- Rear panel of a robot arm's connector box. All lines from the controller enter through it, and it is wired, earthed and plugged while it hangs 80 mm clear of the box, before it closes it.
- Positions are from the panel's middle, seen from inside, y up.
- Box face: 92 × 124 mm, 8 mm corners, M3 threads at (±40, ±56).
- Main connector centred at (0, −5): body 28 × 44 mm, flange holes for M3 at ±21.5 and ±20 from its centre. It is plugged by hand.
- Four air fittings with M5 shanks, at x ±7 and ±21, y −41.
- A 72 × 46 mm circuit board centred at (0, 23), with holes at ±32 and ±19. It must stand clear of the connector, which reaches 16 mm in from the panel's outer face, and be bonded to the panel.
- A common M4 earth point at (−31, −20).
- Indoors, IP30. 500 a year.

Everything on this panel is fitted from one side or the other while it hangs on its wires, so loose nuts are to be avoided. I make the sheet thick enough to tap: 3.04 mm gives six turns of M3 for the connector and nearly four of M5 for the air fittings.

The window is 29 × 45 mm, 0.5 mm clear of the connector's body on each side. Four 4.2 mm holes take self-clinching standoffs that hold the board 25 mm from the outer face, 9 mm behind the connector. A 4 mm hole takes a clinched earth stud. Both grip the metal itself, which gives the bond.

The outline follows the box, with 3.4 mm holes for its four screws.

5052-H32 is soft enough for clinching and doesn't rust. The plate is laser-cut, then drilled and tapped, and painted with the contact places masked.

The part in CadQuery (millimetres):

```python
"""Connector plate."""

import cadquery as cq

CLEARANCE = {3: 3.4, 4: 4.5, 5: 5.5, 6: 6.6, 8: 9, 10: 11}
BOX_HALF = 46
BOX_Z0 = 10
BOX_Z1 = 134
PANEL_T = 3.04
SOCKET_Z = 67
AIR_Z, AIR_PITCH = 31, 14
BOARD_Z = 95

BOX_MID = (BOX_Z0 + BOX_Z1) / 2
SOCKET_SCREWS, BOARD_HOLES, EARTH_STUD = (21.5, 20), (32, 19), (-31, -20)


def level(z):
    """The plate's workplane, centred at a height on the box."""
    return cq.Workplane("XY", origin=(0, z - BOX_MID, 0))


def make_connector_plate():
    window = level(SOCKET_Z).rect(29, 45).extrude(PANEL_T).edges("|Z").fillet(2)
    return (
        level(BOX_MID)
        .rect(2 * BOX_HALF, BOX_Z1 - BOX_Z0)
        .extrude(PANEL_T)
        .edges("|Z")
        .fillet(8)
        .cut(window)
        # panel screws
        .copyWorkplane(level(BOX_MID))
        .rarray(2 * (BOX_HALF - 6), 2 * (BOX_MID - BOX_Z0 - 6), 2, 2)
        .circle(CLEARANCE[3] / 2)
        .cutBlind(PANEL_T)
        # socket screws, M3
        .copyWorkplane(level(SOCKET_Z))
        .rarray(2 * SOCKET_SCREWS[0], 2 * SOCKET_SCREWS[1], 2, 2)
        .circle(3 / 2)
        .cutBlind(PANEL_T)
        # air inlets, M5
        .copyWorkplane(level(AIR_Z))
        .rarray(AIR_PITCH, 1, 4, 1)
        .circle(5 / 2)
        .cutBlind(PANEL_T)
        # board standoffs
        .copyWorkplane(level(BOARD_Z))
        .rarray(2 * BOARD_HOLES[0], 2 * BOARD_HOLES[1], 2, 2)
        .circle(4.2 / 2)
        .cutBlind(PANEL_T)
        # earth stud
        .copyWorkplane(level(BOX_MID))
        .pushPoints([EARTH_STUD])
        .circle(4 / 2)
        .cutBlind(PANEL_T)
    )


result = make_connector_plate()
```
